This slide (1,800 a year) carries a chuck's gripping jaw 2.64 mm outward from closed, in coolant and chips. From axis and face, it runs in a slot 31 mm wide and 34 deep with side slots 45 wide from 16 to 30 deep, ending at 82.5 mm radius; a plunger, its top 20.5 deep when closed, pulls with 10.5 kN through a T-groove 20.6 wide with a 12 mm mouth, its floor at 21.4 mm radius 34 deep, leaning inward 10° upward, lips 8 behind and 8.2 thick, grease at 23.5. A cover's underside lies 5 mm deep out to 30 mm radius, a guard sits 0.2 up, out to 42.7, with M3 screws at 37.5, ±11, and the gripping jaw, loaded with 8.2 kN at 20.5 height, joins by 1.5 mm × 60° teeth at 5 and a 12 mm tongued T-nut, 17 wide, with shoulders 7 deep. Beside the slot, the face has a stroke scale for a pointer on the slide, its closed mark 68.5 mm out from the axis.

Guides, wedge and teeth all wear, so the jaw is 16MnCr5, milled, case-hardened and ground there. The M3 threads are masked during hardening.

The grip acts high above the slot and tilts the jaw. Two wings over 40 mm long take that moment, with 0.04 mm of play. The jaw ends at 78.5 mm radius, so when open its end is about level with the slot's mouth.

The wedge's neck is 8 mm wide with 2 mm root radii. Over 13.2 mm of height, less the 7 mm² of a 3 mm grease hole, 10.5 kN makes about 107 MPa on average. The worst place is where the neck's top rises to the guard's ledge. A 3 mm radius there holds my estimate to 620 MPa, which still needs a fatigue test.

The wedge's top lies 0.8 mm under the cover. Lead-ins of 1 mm guide wedge and wings during assembly. Grease passes through the wedge's flange to the lips, and through the neck to grooves on both faces of each wing.

The model, in build123d:

```python
"""Master jaw. Winged slide with a T-wedge. Origin: the chuck's axis in the body's face; x runs outward."""

from collections import namedtuple
from math import cos, radians, sin, tan
from build123d import *

HoleSize = namedtuple("HoleSize", "drill depth mouth tap pitch tap_depth", defaults=(0, 0, 0, 0))
DRILL_POINT = 118
EDGE = 0.5
GUIDE_PLAY = 0.04
GAP = 0.3  # between faces that do not guide
FLANGE_H = 15
FACE_Z = 95
BODY_H = FACE_Z - FLANGE_H
SLOT_W, SLOT_DEPTH = 31, 34
WING_W, WING_TOP, WING_BOTTOM = 45, 16, 30
MARK_R = 68.5
MARK_DEPTH = 0.2
WEDGE_ANGLE = 10
WEDGE_RATIO = tan(radians(WEDGE_ANGLE))
WEDGE_R = 21.4  # inner face of the wedge at the slot's floor
WEDGE_W, WEDGE_T, NECK_W, NECK_T = 20, 8, 8, 8.5
WEDGE_TOP = 5.8  # below the face
STEP_R = 3  # where the neck's top rises to the chip guard's ledge
NECK_R, ROOT_R = 2, 0.5  # at the roots of the neck and of the wings
NECK_SLOT_W = NECK_W + 2 * NECK_R
WEDGE_LEAD = 1  # on the entering edges of wedges, lips, wings and flanks
TOOTH_PITCH, TOOTH_ANGLE, TOOTH_CREST = 1.5, 60, 0.4
TOOTH_ROOT = TOOTH_PITCH / 4 / tan(radians(TOOTH_ANGLE / 2))
TOOTH_ROOT_R = 0.1  # of the ground teeth
SERRATION_Z = 5  # pitch line above the face
TONGUE_W = 12
NOSE_R = 8
JAW_RELIEF_L = 31.5
MASTER_END, WING_BEVEL, WING_EDGE = 78.5, 2, 1
MASTER_W, MASTER_WING_W = SLOT_W - GUIDE_PLAY, WING_W - GAP
WING_UPPER, WING_LOWER = -WING_TOP - GUIDE_PLAY / 2, GUIDE_PLAY / 2 - WING_BOTTOM
WEDGE_IN, WEDGE_OUT, SHOULDER = GUIDE_PLAY / 2, WEDGE_T - GUIDE_PLAY / 2, WEDGE_T + NECK_T  # square to the slope
MASTER_STEP = NOSE_R + JAW_RELIEF_L + 2.5 * TOOTH_PITCH
MASTER_GROOVES = int((MASTER_END - MASTER_STEP) / TOOTH_PITCH) + 1
LEDGE_R, LEDGE_Z = 33.5, 0.2  # carries the chip guard
T_SLOT_W, T_SLOT_TOP, T_SLOT_FLOOR = 18.5, 7, 14.5
TONGUE_SLOT_END, T_SLOT_END = 41, 44  # centres of the slots' round ends
RUN_OUT_W, RUN_OUT_DEPTH = 4, 0.6  # for the grinding wheel, at the wings' roots
FLANK_LEAD_ANGLE, FLANK_LEAD_DEPTH = 30, 13
GUARD_R = 22.7
GUARD_SCREW_X, GUARD_SCREW_Y = 14.8, 11
GUARD_SCREW_THREAD = HoleSize(2.5, 8, 3.3, 3, 0.5, 6.5)
GREASE_DEPTH = 23.5  # the plunger's head covers this level through the whole stroke
GREASE_D = 3
WING_FEED_R, WING_FEED_Y, LIP_FEED_Y = 46, 18.4, 7.4
JAW_WAY, JAW_CROSS_WAY = HoleSize(GREASE_D, 27.5), HoleSize(2.5, MASTER_WING_W / 2)
WING_FEED, LIP_FEED = HoleSize(2, WING_BOTTOM - WING_TOP), HoleSize(1.5, WEDGE_T + 0.5)
GREASE_GROOVE_D, WEDGE_GROOVE_DEPTH, WING_GROOVE_DEPTH = 2.5, 0.8, 0.4  # round-bottomed
WING_GROOVE_FROM, WING_GROOVE_TO = 42, 70


def wedge_plane(z):
    """Square to the wedge's slope, with x = 0 on the wedge's inner face."""
    slope = radians(WEDGE_ANGLE)
    return Plane((WEDGE_R, 0, z), x_dir=(cos(slope), 0, sin(slope)), z_dir=(-sin(slope), 0, cos(slope)))


def wedge_x(offset, z):
    """The radius, at z above the face, of a plane that lies offset behind the wedge's inner face."""
    return WEDGE_R + offset / cos(radians(WEDGE_ANGLE)) - (z + SLOT_DEPTH) * WEDGE_RATIO


def lead_in(offset, z, out, up):
    """What a chamfer takes off a sloping face's edge, in side view; the metal lies toward out and up (1 or -1)."""
    x, reach = wedge_x(offset, z), WEDGE_LEAD + EDGE
    return [(x + out * reach, z - up * EDGE), (x - out * EDGE, z + up * reach), (x - out * EDGE, z - up * EDGE)]


def both_sides(half):
    """A whole outline from its half on the +y side."""
    return [(x, -y) for x, y in half] + half[::-1]


def turned(outline):
    """A solid of revolution about z from its (radius, z) corners."""
    with BuildPart() as solid:
        with BuildSketch(Plane.XZ):
            Polygon(*outline, align=None)
        revolve(axis=Axis.Z)
    return solid.part


def drill(size, places, flat=False):
    """Cuts a hole, with its mouth and thread, down the z axis of each place in the piece being built."""
    core, wide = size.drill / 2, (size.tap or size.drill) / 2
    mouth = max(size.mouth / 2, wide)
    point = 0 if flat else core / tan(radians(DRILL_POINT / 2))
    outline = [(0, 1.5), (mouth, 1.5)]
    if mouth > wide:
        outline += [(mouth, 0), (wide, wide - mouth)]
    if 0 < size.tap_depth < size.depth:
        outline += [(wide, -size.tap_depth), (core, -size.tap_depth), (core, -size.depth)]
    else:
        outline += [(wide, -size.depth)]
    cutter = turned(outline + [(0, -size.depth - point)])
    with Locations(*places):
        add(cutter, mode=Mode.SUBTRACT)


def vee(depth, angle, length, root=0):
    """A V groove along y, centred, its root on z = 0 and its opening upward."""
    half = depth * tan(radians(angle / 2))
    with BuildPart() as cutter:
        with BuildSketch(Plane.XZ):
            Polygon((0, 0), (half, depth), (-half, depth), align=None)
            if root:
                fillet(vertices().sort_by(Axis.Y)[0], root)
        extrude(amount=length / 2, both=True)
    return cutter.part


def grease_groove(length):
    """A round-bottomed groove along x, centred on the origin."""
    with BuildPart() as cutter:
        with BuildSketch():
            SlotCenterToCenter(length, GREASE_GROOVE_D)
            split(bisect_by=Plane.XZ)
        revolve(axis=Axis.X)
    return cutter.part


JAW_PORT_R = wedge_x(WEDGE_IN, -GREASE_DEPTH)
WEDGE_LEAD_IN, LIP_LEAD_IN = (lead_in(WEDGE_IN, -WEDGE_TOP, 1, -1), 0), (lead_in(WEDGE_OUT, -WEDGE_TOP, -1, -1), NECK_SLOT_W / 2 - 1)
WING_LEAD_INS = [(lead_in(SHOULDER, z, 1, up), MASTER_W / 2 - RUN_OUT_DEPTH) for z, up in ((WING_UPPER, -1), (WING_LOWER, 1))]
FLANK_LEAD_IN = [(LEDGE_R + k * WEDGE_LEAD / tan(radians(FLANK_LEAD_ANGLE)), MASTER_W / 2 + (k - 1) * WEDGE_LEAD) for k in (-1, 2)]
GUARD_SCREWS = [(GUARD_R + GUARD_SCREW_X, side * GUARD_SCREW_Y, LEDGE_Z) for side in (-1, 1)]

side, tip, top = MASTER_W / 2, MASTER_WING_W / 2, SERRATION_Z + TOOTH_CREST
upper, lower, root = WING_UPPER, WING_LOWER, side - RUN_OUT_DEPTH
half = [(root, GAP - SLOT_DEPTH), (root, lower), (tip - WING_EDGE, lower), (tip, lower + WING_EDGE),
        (tip, upper - WING_EDGE), (tip - WING_EDGE, upper), (root, upper), (root, upper + RUN_OUT_W),
        (side, upper + RUN_OUT_W), (side, top)]
tooth_gap = vee(TOOTH_ROOT + TOOTH_CREST + 0.1, TOOTH_ANGLE, WING_W, TOOTH_ROOT_R)
wedge_groove, wing_groove = grease_groove(2 * LIP_FEED_Y), grease_groove(WING_GROOVE_TO - WING_GROOVE_FROM)
pointer = vee(2 * MARK_DEPTH, 90, 2 * SERRATION_Z)
with BuildPart() as jaw:
    with BuildSketch(Plane.YZ):
        Polygon(*half, *[(-y, z) for y, z in half[::-1]], align=None)
        fillet(vertices().filter_by_position(Axis.X, -root - 0.1, root + 0.1).filter_by_position(Axis.Y, -WING_BOTTOM, 0), ROOT_R)
    extrude(amount=MASTER_END)
    # T-wedge
    with BuildSketch(wedge_plane(-SLOT_DEPTH)):
        Polygon(*both_sides([(WEDGE_IN, WEDGE_W / 2), (WEDGE_OUT, WEDGE_W / 2), (WEDGE_OUT, NECK_W / 2),
                             (SHOULDER, NECK_W / 2), (SHOULDER, WING_W), (MASTER_END, WING_W)]), align=None)
        fillet(vertices().filter_by_position(Axis.Y, -NECK_SLOT_W / 2, NECK_SLOT_W / 2), NECK_R)
    extrude(amount=BODY_H, both=True, mode=Mode.INTERSECT)
    # Steps under the cover and the chip guard
    with BuildSketch(Plane.XZ):
        Polygon((0, -WEDGE_TOP), (LEDGE_R, -WEDGE_TOP), (LEDGE_R, LEDGE_Z), (MASTER_STEP, LEDGE_Z),
                (MASTER_STEP, top), (0, top), align=None)
        fillet(vertices().group_by(Axis.Y)[0].sort_by(Axis.X)[-1], STEP_R)
    extrude(amount=WING_W, both=True, mode=Mode.SUBTRACT)
    # The wings' ends are bevelled toward the body's wall
    with BuildSketch():
        Polygon((MASTER_END, side), (MASTER_END, tip), (MASTER_END - WING_BEVEL, tip), align=None)
        mirror(about=Plane.XZ)
    extrude(amount=SLOT_DEPTH, both=True, mode=Mode.SUBTRACT)
    # Lead-ins on the wedge's top, and on the inner ends of wings and flanks
    for corner, begin in (WEDGE_LEAD_IN, LIP_LEAD_IN, *WING_LEAD_INS):
        for hand in (-1, 1):
            with BuildSketch(Plane.XZ.offset(-hand * begin)):
                Polygon(*corner, align=None)
            extrude(amount=WING_W, dir=(0, hand, 0), mode=Mode.SUBTRACT)
    with BuildSketch(Plane.XY.offset(-FLANK_LEAD_DEPTH)):
        Polygon(*FLANK_LEAD_IN, (FLANK_LEAD_IN[0][0], FLANK_LEAD_IN[1][1]), align=None)
        mirror(about=Plane.XZ)
    extrude(amount=FLANK_LEAD_DEPTH + top, dir=(0, 0, 1), mode=Mode.SUBTRACT)
    for width, end, height in ((TONGUE_W, TONGUE_SLOT_END, top), (T_SLOT_W, T_SLOT_END, -T_SLOT_TOP)):
        with BuildSketch(Plane.XY.offset(-T_SLOT_FLOOR)):
            SlotCenterPoint((MASTER_END, 0), (end, 0), width)
        extrude(amount=T_SLOT_FLOOR + height, mode=Mode.SUBTRACT)
    # Serration, ground after hardening
    with Locations(*[(MASTER_STEP + k * TOOTH_PITCH, 0, SERRATION_Z - TOOTH_ROOT) for k in range(MASTER_GROOVES)]):
        add(tooth_gap, mode=Mode.SUBTRACT)
    # Grease ways: across the wedge's inner face, through its flange to the lips, and through its neck to the wings
    with Locations((JAW_PORT_R + WEDGE_GROOVE_DEPTH - GREASE_GROOVE_D / 2, 0, -GREASE_DEPTH)):
        add(wedge_groove, rotation=(0, 0, 90), mode=Mode.SUBTRACT)
    port = Pos(JAW_PORT_R, 0, -GREASE_DEPTH) * Rot(0, -90, 0)
    drill(JAW_WAY, [port])
    drill(LIP_FEED, [Pos(0, hand * LIP_FEED_Y, 0) * port for hand in (-1, 1)])
    with Locations((WING_FEED_R, 0, -GREASE_DEPTH)):
        Cylinder(JAW_CROSS_WAY.drill / 2, WING_W, rotation=(90, 0, 0), mode=Mode.SUBTRACT)
    drill(WING_FEED, [(WING_FEED_R, hand * WING_FEED_Y, upper) for hand in (-1, 1)])
    proud = GREASE_GROOVE_D / 2 - WING_GROOVE_DEPTH
    with Locations(*[((WING_GROOVE_FROM + WING_GROOVE_TO) / 2, hand * WING_FEED_Y, z)
                     for hand in (-1, 1) for z in (upper + proud, lower - proud)]):
        add(wing_groove, mode=Mode.SUBTRACT)
    # Pointer for the stroke scale
    with Locations((MARK_R, side - MARK_DEPTH, SERRATION_Z)):
        add(pointer, rotation=(-90, 0, 0), mode=Mode.SUBTRACT)
    drill(GUARD_SCREW_THREAD, GUARD_SCREWS)

result = jaw.part
```
